In the chamber of a benchtop plasma asher, each of three grounded shelves rests on pegs and slides out over them to the front; this part is the peg under a front corner. It enters an M4 hole tapped through a 12.7 mm square post, which stands against the chamber's wall. From that hole's axis the shelf's underside lies 4.75 mm up, and the top of the live shelf beneath lies 14.45 mm down and carries work up to 3 mm thick, which must stay 5 mm away; the grounded shelf is 178 mm wide and begins 12.9 mm from the post's face, its 0.3 kg and a 1 kg load put at most 6.4 N on one peg, all of it meets oxygen plasma at up to 120 °C, and 900 pegs are needed a year.

The shelf's level decides the diameter. A round peg of 9.5 mm touches the shelf 4.75 mm above its axis, and leaves 14.45 - 4.75 - 3 = 6.7 mm over the work on the live shelf.

Aluminium withstands oxygen plasma bare, and the peg may conduct because its shelf is grounded. Bright bar already has the right diameter, so the lathe only cuts the M4 end, chamfers the tip and parts the peg off.

The body is 50.8 mm long and reaches 37.9 mm under the shelf, so the shelf spans only 102 mm between opposite tips. The threaded end is 9 mm long and stops 3.7 mm short of the chamber wall, so the shoulder seats on the post first.

The weakest section is the 3 mm neck behind the thread. With 6.4 N at the tip, and no help from the shoulder, it bears 6.4 x 50.8 / (π x 3³/32) = 123 MPa, under half of 6061-T6's yield.

The model, in build123d:

```python
"""Ground peg, drawn upright: z is the axis of the post's hole, and the shoulder seats on the post's face at z = 0."""

from build123d import *

PITCH = {3: 0.5, 3.5: 0.794, 4: 0.7, 5: 0.8, 6: 1}  # by thread diameter; 3.5 is 6-32 UNC
EDGE = 0.5  # chamfer on turned pieces
PEG_L = 50.8
PEG_D = 9.5
PEG_THREAD_L = 9


def outline(*corners):
    """A polygon; a third number rounds that corner."""
    points = [c[:2] for c in corners]
    if sum(a[0] * b[1] - a[1] * b[0] for a, b in zip(points, points[1:] + points[:1])) < 0:
        points.reverse()
    with BuildSketch(mode=Mode.PRIVATE) as sketch:
        Polygon(*points, align=None)
        for u, v, radius in (c for c in corners if len(c) == 3):
            fillet(sketch.vertices().sort_by_distance((u, v, 0))[0], radius)
    return sketch.sketch


def turn(*profile, mode=Mode.ADD):
    """Revolves a profile of (diameter, z) about Z; a third number rounds that corner."""
    revolve(Plane.XZ * outline(*[(d / 2, *rest) for d, *rest in profile]), Axis.Z, mode=mode)


def stud_end(d, length):
    """Profile of a threaded end below z = 0, from the tip to the relief under the shoulder."""
    root, pitch = round(d - 1.4 * PITCH[d], 1), PITCH[d]
    return [(0, -length), (root, -length), (d, (d - root) / 2 - length), (d, -2 * pitch), (root, -2 * pitch), (root, 0)]


with BuildPart() as peg:
    turn(*stud_end(4, PEG_THREAD_L), (PEG_D, 0), (PEG_D, PEG_L - EDGE), (PEG_D - 2 * EDGE, PEG_L), (0, PEG_L))

result = peg.part
```
